- Equal pairs of these gears carry a motor's turn round a right angle into the foot of a small screw actuator.
- Data: 12 teeth, module 1, 20° pressure angle, ratio 1:1, shafts crossing at 90°. Measure from the crossing.
- One gear sits on a through axle of cross section, 4.8 mm with 1.84 mm ribs. Its partner sits on a stub of the same section that starts only 4.0 mm from the crossing and ends at 8.0 mm.
- The actuator's fork surrounds both: its nearest wall is 8.1 mm from the crossing.
- A clutch limits the torque to 0.05 N m. Dry running.
- 220,000 a year.

Everything has to fit within 8.1 mm of the crossing. An equal pair has 45° cones, which puts the pitch circle 6 mm out. The teeth run from 4.2 to 7.9 mm, so 0.2 mm remains to the fork.

That leaves no length for a hub. The cross-shaped hole goes through the toothed body, and its grip, 0.6 mm long, lies at the back. There the short stub still reaches it and the body is thickest. At the front only about 0.7 mm of wall remains between the hole and the tooth roots.

The load allows this. Both gears are trimmed to a radius of 6.6 mm, so their teeth meet only from 4.2 to 6.6 mm, over a face of 3.4 mm. At the middle of that face, 5.4 mm from the axis, 0.05 N m is 9 N, about 10 MPa at the tooth roots, which acetal carries.

Acetal runs dry against acetal. Straight bevel teeth draw from a two-part mould, which matters at 220,000 a year. The teeth are thinned for backlash, since the shafts have play in plain plastic holes.

The model, in FreeCAD:

```python
"""Mitre gear 12."""

import math
import FreeCAD as App
import Part
from FreeCAD import Vector

GRID = 8.0
AXLE_D = 4.8
AXLE_RIB = 1.84
AXLE_GRIP, AXLE_SEAT = 0.03, 0.6  # a keyed hole nips the tips of the ribs by so much, over this length only: an axle slides in it with about 10 N. The moulds of such kits hold 0.01
AXLE_FLANK_PLAY, AXLE_MOUTH_PLAY = 0.04, 0.12  # over the ribs' flanks there; all round at the mouths
DRAFT = 0.6
SLOPE = math.tan(math.radians(DRAFT))
MODULE, PRESSURE, ADDENDUM, DEDENDUM, BACKLASH = 1.0, 20.0, 0.85, 1.2, 0.12
BEVEL_FACE, BEVEL_BACK = 1.8, 1.9  # before and behind the pitch circle

ORIGIN, UP = Vector(0, 0, 0), Vector(0, 0, 1)


def cone(radius, root, tip):
    """A round post that has the radius at z = root, and narrows by the draft down to z = tip."""
    return Part.makeCone(radius - SLOPE * (root - tip), radius, root - tip, Vector(0, 0, tip))


def keyed_hole(long=GRID):
    """An axle hole: a short waist that grips, with a lead-in from both ends."""
    taper = lambda waist, mouth: [(mouth / 2, -long / 2), (waist / 2, -AXLE_SEAT / 2), (waist / 2, AXLE_SEAT / 2), (mouth / 2, long / 2)]
    rib = taper(AXLE_RIB + AXLE_FLANK_PLAY, AXLE_RIB + AXLE_MOUTH_PLAY)
    points = [Vector(x, -AXLE_D, z) for x, z in rib + [(-r, z) for r, z in rib[::-1]]]
    bar = Part.Face(Part.makePolygon(points + points[:1])).extrude(Vector(0, 2 * AXLE_D, 0))
    cross = bar.fuse(bar.rotated(ORIGIN, UP, 90)).removeSplitter()

    waist, mouth = (AXLE_D - AXLE_GRIP) / 2, (AXLE_D + AXLE_MOUTH_PLAY) / 2
    lead = (long - AXLE_SEAT) / 2
    bore = Part.makeCylinder(waist, AXLE_SEAT, Vector(0, 0, -AXLE_SEAT / 2)).multiFuse([
        Part.makeCone(mouth, waist, lead, Vector(0, 0, -long / 2)),
        Part.makeCone(waist, mouth, lead, Vector(0, 0, AXLE_SEAT / 2)),
    ])
    # the seam goes between the ribs
    return cross.common(bore.rotated(ORIGIN, UP, 45))


def toothed(teeth, flank, z):
    """An outline of teeth at height z, the first on +x. flank: (radius, half angle) at the root, halfway and at the tip."""
    def spot(k, side, level):
        radius, half_angle = flank[level]
        a = math.tau * k / teeth + side * half_angle
        return Vector(radius * math.cos(a), radius * math.sin(a), z)

    edges = []
    for k in range(teeth):
        edges += [
            Part.Arc(*(spot(k, -1, level) for level in (0, 1, 2))).toShape(),
            Part.LineSegment(spot(k, -1, 2), spot(k, 1, 2)).toShape(),
            Part.Arc(*(spot(k, 1, level) for level in (2, 1, 0))).toShape(),
            Part.LineSegment(spot(k, 1, 0), spot(k + 1, -1, 0)).toShape(),
        ]
    return Part.Wire(edges)


teeth = 12
mate = 12

pitch, level = MODULE * teeth / 2, MODULE * mate / 2
slant, pitch_cone = math.hypot(pitch, level), math.atan2(pitch, level)
base = math.asin(math.sin(pitch_cone) * math.cos(math.radians(PRESSURE)))
involute = lambda g: math.acos(math.cos(g) / math.cos(base)) / math.sin(base) - math.acos(math.tan(base) / math.tan(g)) if g > base else 0
half = lambda g: (math.pi * MODULE / 2 - 1.5 * BACKLASH) / (2 * pitch) + involute(pitch_cone) - involute(g)
cones = (pitch_cone - math.atan(DEDENDUM / slant), pitch_cone, pitch_cone + math.atan(ADDENDUM / slant))
front, back, outside = level - BEVEL_FACE, level + BEVEL_BACK, pitch + ADDENDUM * math.cos(pitch_cone)

gear = Part.makeLoft([toothed(teeth, [(z * math.tan(g), half(g)) for g in cones], z) for z in (front, back)], True, True)
# the seam goes into a gap between teeth
gear = gear.common(cone(outside, back, front - 1).rotated(ORIGIN, UP, 180 / teeth))
result = gear.cut(keyed_hole().translated(Vector(0, 0, back - AXLE_SEAT / 2)))
Part.show(result)
```
